A friction disc has to turn with a motor shaft yet slide along it by a few tenths of a millimetre. Your part joins the two.

Datum: the shoulder on the shaft, 18 mm across. From there the shaft is 14.97 mm in diameter for 12 mm, up to a circlip groove. It has a 5 mm key, 10 long, whose top stands 9.5 mm from the axis. The disc has a 25 mm square hole with 2 mm corner radii and lies from 3.9 to 8.9 mm. On each side of it is a plate that does not turn, with a 34 mm bore, into which your part reaches.

It passes on up to 8 N m, both ways, at standstill. The disc must never bind; turning play between disc and shaft should stay below 1 degree. The shaft is already in its ball bearings when this part goes on, and they must not feel any pressing force. 3,000 a year.

No pressing force means a slip fit: the bore is 15 mm on a 14.97 mm shaft, a gap that retaining compound fills. The length is the full 12 mm, so the circlip holds the hub on its shoulder.

The outside is a square, 24.88 mm across its flats. The 0.12 mm of play lets the disc slide and costs about 0.7 degrees of turning play. A full square would measure 35 mm over its corners and foul the 34 mm plates, so I turn the bar to 32 mm first and mill the flats afterwards. That leaves 1 mm all round.

The keyway is broached through, 5 mm wide and 9.8 mm from the axis, 0.3 mm over the key. Above it 2.6 mm of steel remains. At 8 N m the key pushes with 8 / 0.0075 = 1,070 N on a small flank, so the hub is C45 and not mild steel. Blackening adds almost nothing to the flats.

The part in FreeCAD (millimetres):

```python
"""Brake hub."""

import FreeCAD as App
import Part
from FreeCAD import Vector

SQUARE = 25
SQUARE_D = 32
SQUARE_L = 12
SQUARE_BORE = 15
SQUARE_PLAY = 0.12
HUB_FLATS = SQUARE - SQUARE_PLAY
KEY_W = 5
KEYWAY_TOP = 9.8


def circles(shape, radius):
    """The circular edges of a given radius."""
    return [e for e in shape.Edges if isinstance(e.Curve, Part.Circle) and abs(e.Curve.Radius - radius) < 0.001]


def ring(outer, inner, height, out_edge, in_edge):
    """A ring, with its edges chamfered."""
    r, q = outer / 2, inner / 2
    s = Part.makeCylinder(r, height).cut(Part.makeCylinder(q, height))
    s = s.makeChamfer(out_edge, circles(s, r))
    return s.makeChamfer(in_edge, circles(s, q))


def make_brake_hub():
    hub = ring(SQUARE_D, SQUARE_BORE, SQUARE_L, 0.5, 0.4)
    square = Part.makeBox(HUB_FLATS, HUB_FLATS, SQUARE_L, Vector(-HUB_FLATS / 2, -HUB_FLATS / 2, 0))
    keyway = Part.makeBox(KEYWAY_TOP, KEY_W, SQUARE_L, Vector(0, -KEY_W / 2, 0))
    return hub.common(square).cut(keyway).removeSplitter()


result = make_brake_hub()
Part.show(result)
```
